In a robot's shoulder this piece joins the fixed side of a reducer to the base and houses a rolling loop of cables; 1,500 are needed a year. From the face that presses the outer ring of a 125 mm bearing, along the axis to the motor, it meets the ring that holds the bearing, whose 125 bore ends at 5.6 (four M4 from 60° on a 141 circle), a base seat at 16 (154 bore, then a 130 throat; on the same circle eight M6 from 37.5°, through that ring, and a 5 mm dowel at 15°), a neck bearing of 58 x 7 at 109 that must centre it, a 55 x 4 seal at 118.5, a gear ring of 85 at 147.2 with a 67 spigot and sixteen M4 on 75, and a motor flange at 154.7 with four M4 from 25° on 97. The loop fills 8 to 108, its carrier is 117.2 across from 33 to 84.5 and stands on a foot of 84 at 108, the lines leave toward 180° at y -49.5, 96 along, past a bracket (two M4, 61 out, at y -13 and 0, 114.5 along) and must be replaceable there with the gear shut, and peak torque is 178 N m.

The shape is a drum with a smaller gear seat on top, open at both ends, so it can be gravity die cast in A356 and turned. The openings are milled.

The drum is 127 outside, to pass the 130 throat, and 118 inside, which leaves the carrier 0.4 a side and the wall 4.5. Near the ceiling the bore narrows to 113 over a short ramp, where only the resting leg of the loop and the carrier's foot lie. A 12 mm roof separates cables from gear.

The neck bearing's seat is 58.02, so its outer ring can slide and still centres the housing. The spigot at the large bearing is 124.8: it presses the ring but doesn't locate, or the two bearings would fight. A lip between bearing and seal keeps them apart.

Each gear screw carries 178 / (16 × 0.0375) = 297 N. A notch lets the lines out, and an opening of 72 x 49 beside it lets a fitter reach the loop. At one end of the travel the tip of the loop's U rolls some 12 mm past this opening's edge, which is drawn sharp: it must be rounded by 1 mm on the inside, or it can chafe the air lines.

CAD program (CadQuery, mm):

```python
"""Shoulder housing; its functions also serve the elbow's.
z = 0 lies 27 before the brief's datum, and z runs toward the motor, which is down in the robot.
The tray, which turns with the arm, takes the loop's other leg round."""

import math
import cadquery as cq

UP = (0, 0, 1)
LEFT = (-1, 0, 0)
LEAD_IN = 0.5
PITCH = {3: 0.5, 4: 0.7, 5: 0.8, 6: 1.0, 8: 1.25, 10: 1.5}  # ISO 261
CLEAR = {3: 3.4, 4: 4.5, 5: 5.5, 6: 6.6, 8: 9.0}  # ISO 273
DOWEL_D = 5
RING_PCD = 141
BEARING_W = 13
SPLINE_SCREWS = 16
GRIP_T = 0.2
NECK_BEARING_W = 7
NECK_SLIP = 0.02
NECK_FLOAT = 1
SEAL_W, SEAL_RISE, SEAL_LIP = 4, 5, (2, 1.5)
CLAMP_T = 8
TRAY_H = 24
SPIGOT_L, SPIGOT_PLAY, RIM_T, ROOF_T = 6, 0.2, 10, 12
ADAPTER_LAP = 2.5
ADAPTER_TURN = 25
O_DEPTH = 1.2
NOTCH_H, NOTCH_R, FLAT_DEPTH = 28, 6.5, 2.5  # the harness leaves on a tangent, along the housing's -x
NOTCH_STEPS = ((27, 17), (4, 6))  # each step's floor from the axis, and its side from the middle of the harness; the deep one clears the elbow's pot
SERVICE_FROM, SERVICE_YS, SERVICE_R, SERVICE_RIM = 39, (-37, 12), 8.5, 2  # it is laid and changed through an opening beside the notch
LOOP_H = 100  # from the tray's floor to the ceiling: each line's U has a radius of more than 7.5 diameters
HARNESS_HALF, HARNESS_PLAY = 12, 0.5
RAMP_W, RAMP_L = 2.5, 5  # the resting leg lies in a gallery as narrow as the tray, into which a ramp leads it
HARNESS_SCREWS = (36.5, 49.5)
HARNESS_SCREW_Z = 17
GROMMET_SHIFT = 1.5

# The joint's sizes, with the levels that follow from them.
seat, bearing_od, loop_r, exit_turn = 14, 125, 49.5, -15
neck_d, neck_bearing_d, pot_z, rim_d, drum_d, cup_l = 45, 58, 135, 153.8, 127, 24
spline_d, spline_t, spigot_d, spline_pcd, spline_m, spline_screw = 85, 10, 67, 75, 4, 18

far = seat + BEARING_W
rim_z0, rim_z1, floor = far + SPIGOT_L, far + SPIGOT_L + RIM_T, far + CLAMP_T
throat_r, flat = bearing_od / 2 - 3.5, drum_d / 2 - FLAT_DEPTH
ceiling = floor + LOOP_H
roof, exit_z = ceiling + ROOF_T, ceiling - HARNESS_HALF
gallery_r, ramp_z = throat_r - RAMP_W, ceiling - TRAY_H + 2 * HARNESS_PLAY
neck_bearing_z = pot_z + 2 * LEAD_IN
lip_z = neck_bearing_z + NECK_BEARING_W + NECK_FLOAT
seal_z, seal_d = lip_z + SEAL_LIP[1], neck_d + 2 * SEAL_RISE
neck_z = seal_z + SEAL_W + LEAD_IN
cup_z = neck_z + GRIP_T
spline_z0 = cup_z + cup_l
spline_z1 = spline_z0 + spline_t
top = spline_z1 - ADAPTER_LAP
body_d, adapter_pcd = spline_d + 22, spline_d + 12


def chamfered(profile):
    """Points (r, z), where a third number breaks that corner."""
    points = []
    for before, here, after in zip(profile[-1:] + profile[:-1], profile, profile[1:] + profile[:1]):
        if len(here) == 2:
            points.append(here)
            continue
        for other in (before, after):
            share = here[2] / math.dist(here[:2], other[:2])
            points.append((here[0] + (other[0] - here[0]) * share, here[1] + (other[1] - here[1]) * share))
    return points


def turned(profile):
    return cq.Workplane("XZ").polyline(chamfered(profile)).close().revolve(360, (0, 0, 0), (0, 1, 0))


def tapped(mouths, m, screwed_in):
    """Cutters for blind tapped holes, at the points of a workplane that faces the way that they open."""
    depth = screwed_in + 2 * PITCH[m]
    drilled = depth + 2 * PITCH[m]
    core = round(m - PITCH[m] + 0.01, 1)
    cutter = turned([(0, 0), (m / 2, 0), (m / 2, -depth), (core / 2, -depth), (core / 2, -drilled), (0, -drilled - 0.3 * core)]).val()
    return mouths.eachpoint(lambda loc: cutter.moved(loc), useLocalCoordinates=True)


def seen_from_left(x):
    """A workplane across the x axis, whose own x runs up and whose own y is the housing's."""
    return cq.Workplane(cq.Plane(origin=(x, 0, 0), xDir=UP, normal=LEFT))


def opening(x, middle, size, r):
    """Cutter for a rounded opening, from x out through the drum's side."""
    return seen_from_left(x).center(*middle).rect(*size).extrude(drum_d / 2).edges("|X").fillet(r)


# The harness chamber is bored smooth wherever the carrier runs. The neck's bearing comes in from its side, and the seal from the gear's.
spigot, groove, neck_seat = (bearing_od - SPIGOT_PLAY) / 2, spline_d / 2 + 2, (neck_bearing_d + NECK_SLIP) / 2
seal, lip = seal_d / 2, seal_d / 2 - SEAL_LIP[0]
part = turned([
    (spigot, far, LEAD_IN), (spigot, rim_z0), (rim_d / 2, rim_z0, LEAD_IN), (rim_d / 2, rim_z1, LEAD_IN), (drum_d / 2, rim_z1),
    (drum_d / 2, roof, LEAD_IN), (body_d / 2, roof), (body_d / 2, top, LEAD_IN), (groove, top), (groove, top - O_DEPTH),
    (spline_d / 2, top - O_DEPTH, 0.3), (spline_d / 2, spline_z0), (spigot_d / 2, spline_z0, LEAD_IN), (spigot_d / 2, neck_z),
    (seal, neck_z, LEAD_IN), (seal, seal_z), (lip, seal_z), (lip, lip_z), (neck_seat, lip_z), (neck_seat, pot_z, LEAD_IN),
    (gallery_r, ceiling), (gallery_r, ramp_z + RAMP_L), (throat_r, ramp_z), (throat_r, far, 0.3),
])

# The harness leaves through the notch.
outer = drum_d / 2 + NOTCH_R
for step, side in NOTCH_STEPS:
    middle = (ceiling + 1.2 - NOTCH_H / 2, (side - loop_r - outer) / 2)
    part = part.cut(opening(-step, middle, (NOTCH_H, outer - loop_r + side), NOTCH_R))

# At mid-travel the loop is clear of the service opening, and the window through which the lines come in from the arm stands behind it.
# At one end of the travel the tip of the loop's U comes some 12 past its edge.
low, high = floor + TRAY_H + SERVICE_RIM, ceiling - SERVICE_RIM
part = part.cut(opening(-SERVICE_FROM, ((low + high) / 2, sum(SERVICE_YS) / 2), (high - low, SERVICE_YS[1] - SERVICE_YS[0]), SERVICE_R))

# flat for the harness bracket
part = part.cut(
    cq.Workplane("XY")
    .box(2 * FLAT_DEPTH, drum_d, ROOF_T, centered=(False, True, False))
    .translate((-flat - 2 * FLAT_DEPTH, 0, ceiling + 1.5))
)

# circular spline
mouths = cq.Workplane("XY", origin=(0, 0, spline_z0)).polarArray(spline_pcd / 2, 0, 360, SPLINE_SCREWS)
part = part.cut(tapped(mouths, spline_m, spline_screw - spline_t))

# motor flange
mouths = cq.Workplane("XY", origin=(0, 0, top)).polarArray(adapter_pcd / 2, ADAPTER_TURN, 360, 4)
part = part.cut(tapped(mouths, 4, 7))

# harness bracket
mouths = seen_from_left(-flat).pushPoints([(exit_z + GROMMET_SHIFT + HARNESS_SCREW_Z, along - loop_r) for along in HARNESS_SCREWS])
part = part.cut(tapped(mouths, 4, 6))

# ring bolts, rim screws and dowel
for d, count, start in ((CLEAR[6], 8, 22.5), (CLEAR[4], 4, 45), (DOWEL_D, 1, 0)):
    part = part.cut(
        cq.Workplane("XY", origin=(0, 0, rim_z0))
        .polarArray(RING_PCD / 2, start - exit_turn, 360, count)
        .circle(d / 2)
        .extrude(RIM_T)
    )

result = part
```
